Sparks that fall close to the rear wall of a laser cutter's slag pit can bounce under that wall into the bay where the laser source stands. We need something at the top of the wall, left of the middle, that catches them first.

Datum: the bed's centreline, the wall's front face and its top. The wall there is a steel box member 90 deep with a flat top, and you may fix to it. The pit floor is open from 80 to 400 left of the centreline; beyond 400 a sloping chute takes over, up to the pit's side at 630. The chute starts 10 in front of the wall, and has 10 of room at its far end. A cover over the central duct starts 20 in front of the wall and reaches out to 100; its underside is level with the wall's top, and it has to lift off freely. Slats pass 105 above the wall's top. Catch everything that falls within 100 of the wall. Hot slag and small offcuts land on it. One per machine, 200 a year.

A shelf standing out from the top of the wall does this; nothing has to move. I make it from 3 mm S235, heavy enough for hot slag and offcuts, laser-cut with one bend. Three flat strips of the same sheet are welded on.

It lies 20 on the box member, where it is welded, and reaches 121.5 over the pit, past the 100 asked for. The front edge turns down to 25 below the wall's top. That lip stiffens the free edge and makes slag drop from it instead of creeping back underneath.

Across the machine it is 345 long, from 102 to 447 left of the centreline. The inner end leaves 2 to the duct's cover, so that still lifts off. The outer end overlaps the chute by 47, so no open floor is left between them. It is painted together with the bed.

The shelf alone would not catch everything. The duct's cover starts only 20 in front of the wall, so a hole of 22 by 20 would stay open in the corner between wall and duct, and fine sparks would also pass the gap of 2 beside the cover. The first strip, 40 wide and 110 long, closes both. It is welded under the shelf's inner end: from 80 to 120 left of the centreline, and from the wall's face forward. The cover lies over the strip and still lifts off.

Beyond the shelf's outer end, a slot of 10 by 183 would also stay open between wall and chute. The second strip, 35 wide and 173 long, is welded on the wall's top from 447 to 620 left of the centreline: 20 on the wall and 15 over the pit, so that it laps the chute by 5. It ends there because the bend at the chute's top stands 2 above the wall's top. The third strip, 35 wide and 20 long, is welded on top of the second one's end and covers the last 10 of the slot; it passes 1 above the bend. The chute is put in 6 forward of its place, and then pushed back under both strips.

CAD program (CadQuery, mm):

```python
"""Apron. Keeps sparks from the bay of the source.

x = 0 is the shelf's inner end, 102 left of the bed's centreline; y = 0 is the wall's front face, and z = 0 the wall's top.
"""

import cadquery as cq

APRON_W = 345
APRON_L = 120
ROOF_T = 3

# flat strips of the same sheet: the corner where x, y and z are least, the size along x and the size along y
STRIPS = [
    ((-18, 0, -ROOF_T), 40, 110),  # under the duct's cover and the shelf's inner end
    ((-518, -20, 0), 173, 35),  # over the slot between wall and chute
    ((-528, -20, ROOF_T), 20, 35),  # on the end of the last one, over the chute's bend
]

# the section of a sheet that is bent down at the front, with an inside radius of its thickness
inner = APRON_L - ROOF_T / 2
outer = APRON_L + ROOF_T / 2

result = (
    cq.Workplane("YZ", origin=(-APRON_W, 0, 0))
    .moveTo(-20, 0)
    .lineTo(inner - ROOF_T, 0)
    .tangentArcPoint((ROOF_T, -ROOF_T))
    .lineTo(inner, -25)
    .lineTo(outer, -25)
    .lineTo(outer, -ROOF_T)
    .tangentArcPoint((-2 * ROOF_T, 2 * ROOF_T))
    .lineTo(-20, ROOF_T)
    .close()
    .extrude(APRON_W)
)
for corner, width, depth in STRIPS:
    result = result.union(cq.Workplane("XY", origin=corner).box(width, depth, ROOF_T, centered=False))
```
